- Closes a reducer's grease room and carries the servo motor that drives it. The same plate serves four drives of a robot, some upright, some lying.
- Datum: the casting's machined face and the centre of its 210 mm bore. Four M8 threads on a 238 mm circle, at 0°, 90°, 180° and 270°.
- Inside the bore, at two of the drives, screw heads on a 176 mm circle come to 8 mm below the face.
- Motor: 176 mm square, spigot 114.3 × 3, four M12 screws on a 200 mm circle at 45°. Up to 35 kg and 119 N m.
- Its gear has a 60 mm sealing land from 5 to 24 mm below the motor's face, and is drawn out through the plate with the motor. The shaft seal is 60 × 80 × 8.
- Two drives carry a cover on M6 screws at (±20, ±118).
- Grease must go in with the motor in place.
- 2,000 a year.

Everything that matters here is round and must share one centre, so I turn the plate from C45 bar and grind the pilot and the motor's seat. Blackening protects it without building up on the fits.

The flange is 260 mm across and 24 thick. From the motor's side it holds a 4 mm recess for the spigot, then the seal's 80 mm seat, then a 66 mm bore that the 60 mm land passes freely. The pilot goes 7 mm into the casting and so stays 1 mm clear of the screw heads. An O-ring in its rim seals the grease.

The motor's M12 threads are 16 deep and blind, since they lie over the grease room. The M8 heads are sunk. The grease nipple sits 96 mm from the centre: outside the motor's flat at 88, yet inside the pilot, so its 5 mm way leads straight into the room.

CAD program (OpenSCAD, mm):

```openscad
// Motor plate.

$fn = 96;
ROUND_FN = 360;  // for the turned body

LEAD_IN = 1;
HEAD_SINK = 0.5;
PLAY = 0.04;
COARSE = [[3, 0.5], [4, 0.7], [5, 0.8], [6, 1], [8, 1.25], [10, 1.5], [12, 1.75], [16, 2], [20, 2.5]];
CLEARANCE = [[3, 3.4], [4, 4.5], [5, 5.5], [6, 6.6], [8, 9], [10, 11], [12, 13.5], [16, 17.5], [20, 22]];
CAP_HEADS = [[3, 5.5], [4, 7], [5, 8.5], [6, 10], [8, 13], [10, 16], [12, 18], [16, 24], [20, 30]];  // ISO 4762: head
NIPPLE_D = 10;  // DIN 71412
NIPPLE_PITCH = 1;
NIPPLE_LENGTH = 5.5;
O_RING_DEPTH = 1.5;  // the cord's groove
O_RING_WIDTH = 2.7;
MOTOR_SPIGOT = 114.3;
MOTOR_BOLTS = [200, 4, 45];  // circle, count, start angle
MOTOR_SCREW = 12;
MOTOR_SPIGOT_T = 3;
PLATE_D = 260;
PLATE_T = 24;
PLATE_PILOT = 210;
PLATE_PILOT_T = 7;
PLATE_BOLTS = [238, 4, 0];
PLATE_NIPPLE = 96;
PLATE_GROOVE_AT = 2;
INPUT_SEAL = [60, 80];  // bore, outside
INPUT_SEAL_DEPTH = 15;
SHROUD_SCREWS = [for (x = [-20, 20], y = [-118, 118]) [x, y]];  // for the cover that two drives carry
eps = 0.5;

module ring(circle, count, start = 0) {
    for (k = [0:count - 1])
        rotate(start + 360 * k / count) translate([circle / 2, 0]) children();
}

// A threaded hole along -Z, and the drilling under it.
module tapped(d, depth, pitch = 0) {
    p = pitch > 0 ? pitch : lookup(d, COARSE);
    r = d / 2;
    core = (d - p) / 2;
    bottom = -depth - 3 * p;
    rotate_extrude()
        polygon([[0, bottom - core * tan(20)], [core, bottom], [core, -depth],
                 [r, -depth], [r, eps], [0, eps]]);
}

// A clearance hole for a cap screw, counterbored to DIN 974.
module sunk(d, depth) {
    r = lookup(d, CLEARANCE) / 2;
    wide = lookup(d, CAP_HEADS) + (d > 6 ? 2 : 1);
    deep = d + HEAD_SINK;
    rotate_extrude()
        polygon([[0, -depth - eps], [r, -depth - eps], [r, -deep],
                 [wide / 2, -deep], [wide / 2, eps], [0, eps]]);
}

// Half the section of the turned plate: radius, z.
module plate_section() {
    pilot = (PLATE_PILOT - PLAY) / 2;
    rim = PLATE_D / 2;
    bore = INPUT_SEAL[0] / 2 + 3;
    seal = INPUT_SEAL[1] / 2;
    seal_z = PLATE_T - INPUT_SEAL_DEPTH;
    spigot = MOTOR_SPIGOT / 2;
    spigot_z = PLATE_T - MOTOR_SPIGOT_T - 1;

    difference() {
        polygon([
            // outside
            [pilot - LEAD_IN, -PLATE_PILOT_T], [pilot, -PLATE_PILOT_T + LEAD_IN], [pilot, 0],
            [rim - LEAD_IN, 0], [rim, LEAD_IN], [rim, PLATE_T - LEAD_IN], [rim - LEAD_IN, PLATE_T],
            // bore
            [spigot + LEAD_IN, PLATE_T], [spigot, PLATE_T - LEAD_IN], [spigot, spigot_z],
            [seal + LEAD_IN, spigot_z], [seal, spigot_z - LEAD_IN], [seal, seal_z],
            [bore, seal_z], [bore, -PLATE_PILOT_T]
        ]);
        // O-ring groove
        translate([PLATE_PILOT / 2 - O_RING_DEPTH, -PLATE_GROOVE_AT - O_RING_WIDTH])
            square([O_RING_DEPTH + eps, O_RING_WIDTH]);
    }
}

module plate() {
    difference() {
        rotate_extrude($fn = ROUND_FN) plate_section();

        translate([0, 0, PLATE_T]) {
            ring(PLATE_BOLTS[0], PLATE_BOLTS[1], PLATE_BOLTS[2]) sunk(8, PLATE_T);
            ring(MOTOR_BOLTS[0], MOTOR_BOLTS[1], MOTOR_BOLTS[2]) tapped(MOTOR_SCREW, 16);
            for (spot = SHROUD_SCREWS) translate(spot) tapped(6, 12);
            translate([PLATE_NIPPLE, 0]) tapped(NIPPLE_D, NIPPLE_LENGTH + 2.5, NIPPLE_PITCH);
        }
        translate([PLATE_NIPPLE, 0, -PLATE_PILOT_T - eps])
            cylinder(d = 5, h = PLATE_T + PLATE_PILOT_T + 2 * eps);
    }
}

plate();
```
